- When a robot's elbow folds too far, a steel tongue on the elbow must hit something solid on the upper arm. This part is what it hits. The elbow is also zeroed by laying the tongue against it.
- Datum: the elbow axis, and the edge of the upper arm's aluminium side face that is nearest the elbow.
- The side face has two tapped M4 holes, 10 mm deep, 78 mm from the elbow axis, 7 and 19 mm in from the edge.
- The tongue's flat arrives parallel to the side face and 6 mm above it. It covers 54 to 60 mm from the axis, and 5 to 13 mm beyond the edge, where there is no arm behind it.
- The elbow's own plate begins 51 mm beyond the edge. Its round drive, 134 mm across, fills the space up to 3 mm from the edge.
- Load: the elbow drive's peak of 425 N m, so 7.5 kN on the flat.
- Oily mist. 100 a year.

The blow lands beyond the arm's edge, so this is a short cantilever and needs strong steel more than bulk. It is a 6 mm plate, which puts its face in the tongue's plane. It reaches 10 mm past the edge and meets about 5 × 6 mm of the tongue's flat, so the pressure is 7,500 / 30 = 250 MPa.

The force acts about 7.5 mm out from the edge. Counting only the 22 mm of width at the tip, the bending stress is 7,500 × 7.5 / 132 = about 425 MPa. Mild steel would bend. I take 42CrMo4, laser-cut and drilled, then hardened and tempered to about 40 HRC and blackened.

The plate runs 32 mm back over the arm, where two M4 screws keep it from tipping about the arm's edge. The farther one carries 56,250 × 19 / (7² + 19²) = 2.6 kN. The overhang's corner farther from the elbow axis is cut away at a slant, and all corners are rounded.

CAD program (FreeCAD, mm):

```python
"""Arm stop. x runs along the arm from its shoulder axis, so the elbow axis lies at x = 500.
y runs in over the arm from the edge of its side face, and z out from that face."""

import FreeCAD as App
import Part
from FreeCAD import Vector

CLEARANCE = {2.5: 2.9, 3: 3.4, 4: 4.5, 5: 5.5, 6: 6.6, 8: 9, 10: 11, 12: 13.5, 16: 17.5}
ARM_STOP_FROM, ARM_STOP_TO, ARM_STOP_Z, ARM_STOP_T = 414, 452, (-10, 32), 6
ARM_STOP_BOLTS = [(422, 7), (422, 19)]

low, high = ARM_STOP_Z

# The third number rounds that corner
outline = [
    (ARM_STOP_FROM, -2, 3),
    (ARM_STOP_FROM + 16, low, 3),
    (ARM_STOP_TO, low, 2),
    (ARM_STOP_TO, high, 2),
    (ARM_STOP_FROM, high, 5),
]
points = [Vector(x, y, 0) for x, y, radius in outline]
stop = Part.Face(Part.makePolygon(points + points[:1])).extrude(Vector(0, 0, ARM_STOP_T))
for x, y, radius in outline:
    middle = Vector(x, y, ARM_STOP_T / 2)
    corner = [e for e in stop.Edges if e.CenterOfMass.distanceToPoint(middle) < 0.001]
    stop = stop.makeFillet(radius, corner)

# Arm screws
for x, y in ARM_STOP_BOLTS:
    stop = stop.cut(Part.makeCylinder(CLEARANCE[4] / 2, ARM_STOP_T + 2, Vector(x, y, -1)))

result = stop
Part.show(result)
```
